Two of these go into each robot, 1,000 a year, fixed opposite each other on a 46 mm insulating pipe to form the drum on which two flat cables, 18 mm wide and 1.5 mm thick, wind and unwind as the pipe turns 180° each way. From the rear end of a steel tube that surrounds the pipe and turns with it (51 mm bore, 53 mm outside), a fixed cover lies 19 mm to the rear; the cables must pass from the coil, on opposite sides, into the gap between pipe and tube, and the pipe has to be held central in the tube's end. The place is dry and enclosed.

Each piece is a segment of a ring, cut off 9.5 mm from the centre. Two of them leave a 19 mm gap on either side of the pipe, where an 18 mm cable turns in, is anchored and runs on along the pipe.

The drum part is 53 mm across, the same as the tube, so the windings meet no step. It is 18 mm long and stays 1 mm clear of the fixed cover. Ahead of it a tongue of 50.7 mm diameter enters the tube by 12 mm. With 0.15 mm of room all round it centres the pipe and still slides out with it. Sintering holds such a wall only to some 0.2 mm, so both pieces are tried on the pipe in the tube before they are glued, and a tight tongue is sanded down. The 46.08 mm bore leaves a thin film for the adhesive.

Cable pull and the pipe's side load are small, so PA12 is strong enough, and it does not scratch the jackets. Sintering from powder makes the stepped segment without a mould, and tumbling smooths it.

The model, in FreeCAD:

```python
"""Coil hub. Half of the drum on the guide pipe: the ribbons are anchored in the gaps between the halves, whose tongues centre the pipe in the sheath, the steel tube. z runs forward along the pipe's axis: the fixed cover lies at z = 50 and the tube's rear end at z = 69."""

import FreeCAD as App
import Part
from FreeCAD import Vector

PLAY = 0.04
RIBBON = (18, 1.5)
COIL_X = (50, 70)
PIPE_D = 46
SHEATH_D, SHEATH_BORE, SHEATH_BACK = 53, 51, 69

top, end, half = COIL_X[0] + 1, SHEATH_BACK + 12, RIBBON[0] / 2 + 0.5

drum = Part.makeCylinder(SHEATH_D / 2, SHEATH_BACK - top, Vector(0, 0, top))
tongue = Part.makeCylinder((SHEATH_BORE - 0.3) / 2, end - SHEATH_BACK, Vector(0, 0, SHEATH_BACK))
bore = Part.makeCylinder(PIPE_D / 2 + PLAY, end - top + 2, Vector(0, 0, top - 1))
hub = drum.fuse(tongue).cut(bore)

side = Part.makeBox(2 * SHEATH_D, SHEATH_D, end - top + 2, Vector(-SHEATH_D, -half - SHEATH_D, top - 1))
hub = hub.common(side).removeSplitter()

result = hub
Part.show(result)
```
